Three trays on a carousel carry storage bins, and each tray is open at both ends. We want something at each end that keeps the bin from sliding off as the carousel starts and stops.

The tray is 649 mm long and 459 mm wide inside. Its floor is 3 mm thick, and its long sides stand 28 mm above the floor. It is S235, and is powder-coated after welding. The bin's foot is 639 mm long, but its top rim measures the full 649 mm and begins 314 mm up.

A full bin weighs 34 kg and pushes with about 60 N at each index. As the carousel turns, a wall passes 36.5 mm from the tray's end. That makes six pieces a carousel and 900 a year.

The push is small, so a plain plate welded across the tray's end is enough. It is laser-cut from 3 mm S235, the tray's own thickness, and coated with the tray.

The outline is a trapezoid, 220 mm wide at the bottom and about 184 mm at the top. It starts at the floor's underside, so its lower 3 mm cover the floor's edge and give a long weld. It ends 28 mm above the floor, level with the tray's sides and far below the bin's rim.

If the whole 60 N pushed at the top edge, the bending stress would be 60 x 28 / (220 x 3² / 6) = 5 MPa. The plate adds only 3 mm at the tray's end, well clear of the passing wall. The bin's foot has 5 mm of play at each end, so a hoist can set it down without jamming. Sloping ends leave no upright corner to catch a hand.

The model, in FreeCAD:

```python
"""Tray stop. Keeps the bin from sliding off the tray's end as the carousel starts and stops."""

import math
import FreeCAD as App
import Part
from FreeCAD import Vector

thick = 3
bottom, top = -3, 28
width = 220

height = top + thick
inset = height / math.tan(math.radians(60))

outline = Part.makePolygon([
    Vector(-width / 2, bottom, 0),
    Vector(width / 2, bottom, 0),
    Vector(width / 2 - inset, bottom + height, 0),
    Vector(-width / 2 + inset, bottom + height, 0),
    Vector(-width / 2, bottom, 0),
])

result = Part.Face(outline).extrude(Vector(0, 0, thick))
Part.show(result)
```
